Two glowing amber eyes, please, for the face of a home robot. Build volume is 2,000 robots a year.

The eyes show through a dark visor, 1.5 mm thick. Datum: floor and robot centre, front is negative y. The visor's outer skin at height z is an ellipse with half axes 146s and 124s (across and deep), s = √(1 - t^2.9), t = (z - 488)/215.

Its openings are centred at x ±49, z 596. Each is an oval ring, 55.3 x 34.3 outside and 46.7 x 25.7 inside, round a 17.3 mm pupil. Two webs of the visor, 1.3 mm high, cross each ring at mid-height. The light should come out flush with the skin.

Amber LEDs sit on a board at y -72. Posts for that board, 4.8 mm across, stand at x ±87, z 596. Your part is bonded to the visor's back. Handling should be quick, with nothing to align eye by eye.

The webs cut each ring in two, so separate lenses would mean six pieces to align and bond. I join both rings and both pupils on one backing plate, so a single piece drops into all the openings at once.

Polycarbonate, moulded in one straight pull to the front, gives clear amber light guides that follow the curved skin. The raised rings and pupils reach to 0.1 mm under the visor's surface. They have 0.15 mm of play in the openings, and 1.6 mm gaps where the visor's webs cross.

The plate is 1.6 mm thick and lies 0.1 mm behind the visor, which leaves room for the bond. Round each eye it is an oval of 63 x 42 mm, a 4 mm margin for adhesive outside the ring. A 12 mm high bridge links the two. The plate ends at x ±80.5, clear of the board's posts. Being clear and smooth, it doesn't scatter light: as drawn, the LEDs would show through the rings and pupils as bright points, not as an even glow. Before it is made, the plate's whole back face must be given a fine matt texture in the mould, which spreads the light and leaves the bonded side as it is.

CAD program (CadQuery, mm):

```python
"""Eye lens. One amber light guide behind the visor; its rings and pupils come through flush."""

import math
import cadquery as cq

HEAD_FROM, HEAD_TOP, HEAD_A, HEAD_B, HEAD_FULL = 488, 703, 146, 124, 2.9
VISOR_T = 1.5
EYE_X, EYE_Z, EYE_W, EYE_H, EYE_BAND, PUPIL = 49, 596, 55, 34, 4, 17


def across(y=0):
    """A workplane at y and eye height whose axes are the robot's x and z; its normal points to the front."""
    return cq.Workplane("XZ", origin=(0, y, EYE_Z))


def evenly(points, count):
    """Points at even steps along a fine chain of points."""
    run = [0]
    for a, b in zip(points, points[1:]):
        run.append(run[-1] + math.dist(a, b))
    inner = []
    for k in range(1, count):
        s = run[-1] * k / count
        i = sum(r <= s for r in run) - 1
        share = (s - run[i]) / (run[i + 1] - run[i])
        inner.append(tuple(a + (b - a) * share for a, b in zip(points[i], points[i + 1])))
    return [points[0], *inner, points[-1]], run[-1] / count


def half_section(z, half, depth, full, side, past):
    """Half a superellipse at height z. It leans in from the seam by one degree of draft."""
    lean, turns = min(0.018 * depth, 0.3 * half), [k * math.pi / 400 for k in range(401)]
    rise = [math.sin(t) ** (2 / full) if 0 < k < 400 else 0 for k, t in enumerate(turns)]
    fine = [((half - lean * r) * math.copysign(abs(math.cos(t)) ** (2 / full), math.cos(t)), side * ((depth + past) * r - past), z) for t, r in zip(turns, rise)]
    points, step = evenly(fine, 12)
    points = [cq.Vector(*p) for p in points]
    ways = [cq.Vector(-lean, way * side * depth, 0).normalized() * step for way in (1, -1)]
    curve = cq.Edge.makeSpline(points, tangents=ways, parameters=list(range(13)), scale=False)
    return cq.Wire.assembleEdges([curve, cq.Edge.makeLine(points[-1], points[0])])


def half_body(rows, side, inset):
    """A smooth half body through rows of (height, half width, depth, fullness). It runs a little past the seam, a room further than its skin."""
    return cq.Solid.makeLoft([half_section(*row, side, 0.7 + 0.2 * inset) for row in rows])


def dome_size(z, inset=0):
    share = math.sqrt(1 - ((z - HEAD_FROM) / (HEAD_TOP - inset - HEAD_FROM)) ** HEAD_FULL)
    return (HEAD_A - inset) * share, (HEAD_B - inset) * share


def dome_rows(inset):
    rise = HEAD_TOP - inset - HEAD_FROM - 0.15
    heights = [HEAD_FROM + inset + (rise - inset) * math.sin(k * math.pi / 600) for k in range(301)]
    return evenly([(z, *dome_size(z, inset), 2) for z in heights], 24)[0]


def dome_body(side, inset=0):
    """Half the head's dome, before its rim is cut."""
    return cq.Workplane(obj=half_body(dome_rows(inset), side, inset))


def eye_lights(y_from, y_to):
    """Ring and pupil of both eyes. Two thin webs in each ring hold the visor's island inside it."""
    depth = y_to - y_from
    eyes = across(y_to).pushPoints([(-EYE_X, 0), (EYE_X, 0)])
    return (
        eyes.ellipse(EYE_W / 2, EYE_H / 2).extrude(depth)
        .cut(eyes.ellipse(EYE_W / 2 - EYE_BAND, EYE_H / 2 - EYE_BAND).extrude(depth))
        .cut(eyes.rect(EYE_W + 4, 1.6).extrude(depth))
        .union(eyes.circle(PUPIL / 2).extrude(depth))
    )


def eye_plate(y_from, y_to, grow=0):
    depth = y_to - y_from
    return (
        across(y_to)
        .pushPoints([(-EYE_X, 0), (EYE_X, 0)])
        .ellipse(EYE_W / 2 + 4 + grow, EYE_H / 2 + 4 + grow)
        .extrude(depth)
        .union(across(y_to).rect(2 * EYE_X, 12 + 2 * grow).extrude(depth))
    )


visor = eye_plate(-150, -40, 2).cut(eye_lights(-150, -40)).cut(dome_body(-1, VISOR_T + 0.1))

result = (
    eye_plate(-160, -20)
    .intersect(dome_body(-1, 0.1))
    .cut(visor)
    .cut(dome_body(-1, VISOR_T + 1.7))
)
```
